An underwater robot has a welded aluminium impeller on a vertical motor shaft. This part joins the two. Heights are from the shaft's shoulder.
- Shaft: stainless steel 316, 14.96 mm diameter above a 19 mm shoulder, ending at 39.5, with an M6 thread in its end and a 22 mm washer under the screw.
- Key: 5 x 5 x 32, rounded ends, centred at 20; it stands 2 mm out of the shaft.
- Impeller disc: 2 mm sheet with a 36.2 mm hole, its lower face at 33, to be fixed for good.
- Torque 7 N m, 14 at peak.
- The wheel has to come off the shaft for service.
- It runs wet in sea water. Ten a year.

The disc is aluminium and stays on for good, so I weld it to a hub of the same family: 6061-T6, turned, then reamed to 15 mm and broached for the key once the wheel is welded, since the weld can draw the bore in and it has only 0.04 mm over the shaft. It is painted with the finished wheel, with the bore, the keyway and the two clamped faces masked.

Bare aluminium on a stainless shaft corrodes in sea water, and the crust would lock the wheel on. The bore, the key and the two clamped faces are therefore coated with waterproof grease at every fitting, so that the wheel comes off for service.

The body is 44 mm across and 33 high, and its top is the shoulder that sets the disc's height. Above that a 36 mm neck passes the disc and stands 5 mm proud, which leaves room for the weld.

The total length is 40 mm against a shaft end at 39.5. The washer therefore presses on the hub and clamps it to the shoulder.

At 14 N m the key pushes with 14,000 / 7.5 = 1,870 N. On 27 mm of straight flank, 2 mm high, that is 35 MPa. The lower bore edge is broken by only 0.3 mm, since the 19 mm shoulder offers a narrow ring to sit on.

The model, in FreeCAD:

```python
"""Impeller hub."""

import FreeCAD as App
import Part
from FreeCAD import Vector

KEY = {4: (4, 2.5, 1.8), 5: (5, 3.0, 2.3), 6: (6, 3.5, 2.8), 8: (7, 4.0, 3.3)}  # DIN 6885: height, depth in shaft, depth in hub
LEAD_IN, EDGE_BREAK = 0.5, 0.3  # the smaller one where a hub is clamped against a shoulder
IMPELLER_HUB, IMPELLER_HUB_NECK, IMPELLER_BORE, IMPELLER_KEY = (44, 40), (36, 7), 15, (5, 32)


def turned(*corners):
    """Half section of a turned piece through corners (diameter, z) or (diameter, z, chamfer)."""
    points, line = [Vector(c[0] / 2, 0, c[1]) for c in corners], []
    for k, corner in enumerate(corners):
        ways = [(points[j % len(points)] - points[k]).normalize() for j in (k - 1, k + 1)]
        line += [points[k] + way * corner[2] for way in ways] if len(corner) > 2 else [points[k]]
    return Part.Face(Part.makePolygon(line + line[:1]))


def keyway_reach(bore, key):
    return bore / 2 + KEY[key[0]][2]


def keyway(bore, key):
    return Part.makeBox(keyway_reach(bore, key), key[0], 400, Vector(0, -key[0] / 2, -200))


(outside, length), (neck, neck_length) = IMPELLER_HUB, IMPELLER_HUB_NECK
hub = turned((IMPELLER_BORE, 0, EDGE_BREAK), (outside, 0, LEAD_IN), (outside, length - neck_length), (neck, length - neck_length), (neck, length, LEAD_IN), (IMPELLER_BORE, length)).revolve(Vector(0, 0, 0), Vector(0, 0, 1), 360)
hub = hub.cut(keyway(IMPELLER_BORE, IMPELLER_KEY))

result = hub
Part.show(result)
```
